A removable wire lane for cans stands on a shelf, and this piece is its foot: it locates the lane front and rear, yet lets it lift off by hand for washing. Taking the lane's centre as datum, the shelf has 6.35 mm edge rods across the lane at ±292 mm, with a second rod 25.4 mm below each; uprights are welded along both sides of the piece, with their inner faces 98.5 mm from the centre line, and near the corners nothing may reach beyond 102 mm. Two 6.35 mm cross rods, welded under the sides 228 mm behind the centre and 220 mm in front of it, carry the weight to the shelf's deck and hold the sides' axes 5.7 mm above those of the upper edge rods. The lane holds 24 kg of cans and may be pushed lengthwise with about 500 N when a can hits its stop; 20,000 are needed a year, chiefly for damp-wiped stores.

One closed loop of 5 mm S355 wire does the locating and joins the uprights. Its sides run at ±96 mm, so their outer faces meet the uprights.

Both ends pass over the edge rods and turn down at ±300 mm. That leaves 2.3 mm between the rod and the hook's straight legs, enough to drop the lane on without aiming. The hooks go down 23 mm, well past the upper rod, and their cross bars stay 2.4 mm above the level of the lower one. A lift of 23 mm frees the lane.

A 500 N push goes into two hook legs, at most 7.5 mm below the side wires, where the bends end: 250 × 7.5 ÷ 12.3 mm³ = 152 MPa, against 355 MPa yield.

All bends have a 7.5 mm centreline radius, so a wire former needs one tool. The loop is butt welded in the middle of its rear cross bar, clear of the bends. The welded lane is then chromed, as bare S355 would rust under damp wiping.

The part in OpenSCAD (millimetres):

```openscad
// Base frame.

$fn = 96;

WIRE_D = 5;
BEND_R = 7.5;
LANE = 96;
HOOK_Y = 300;
HOOK_DROP = 23;  // the rear hook is like the front one

eps = 0.01;

function unit(v) = v / norm(v);

// Corners of a wire that runs along one side through [y, z], crosses, and comes back.
function both_sides(side, x) = concat(
    [for (p = side) [-x, p[0], p[1]]],
    [for (i = [len(side) - 1 : -1 : 0]) [x, side[i][0], side[i][1]]]
);

// Closed wire through the corners, each a right angle rounded to the bend radius.
module bent(corners, radius = BEND_R, d = WIRE_D) {
    n = len(corners);
    for (i = [0 : n - 1]) {
        corner = corners[i];
        before = corners[(i + n - 1) % n];
        after = corners[(i + 1) % n];
        along = unit(corner - before);
        inward = unit(after - corner);
        normal = cross(-inward, along);
        centre = corner + (inward - along) * radius;
        straight = norm(corner - before) - 2 * radius;

        // x points from the bend's centre to its start, y along the straight
        multmatrix([
            [-inward[0], along[0], normal[0], centre[0]],
            [-inward[1], along[1], normal[1], centre[1]],
            [-inward[2], along[2], normal[2], centre[2]],
            [0, 0, 0, 1]
        ]) {
            translate([radius, eps, 0])
                rotate([90, 0, 0])
                    cylinder(d = d, h = straight + 2 * eps);
            rotate_extrude(angle = 90)
                translate([radius, 0])
                    circle(d = d);
        }
    }
}

module base_frame() {
    bent(both_sides([
        [HOOK_Y, -HOOK_DROP],
        [HOOK_Y, 0],
        [-HOOK_Y, 0],
        [-HOOK_Y, -HOOK_DROP]
    ], LANE));
}

base_frame();
```
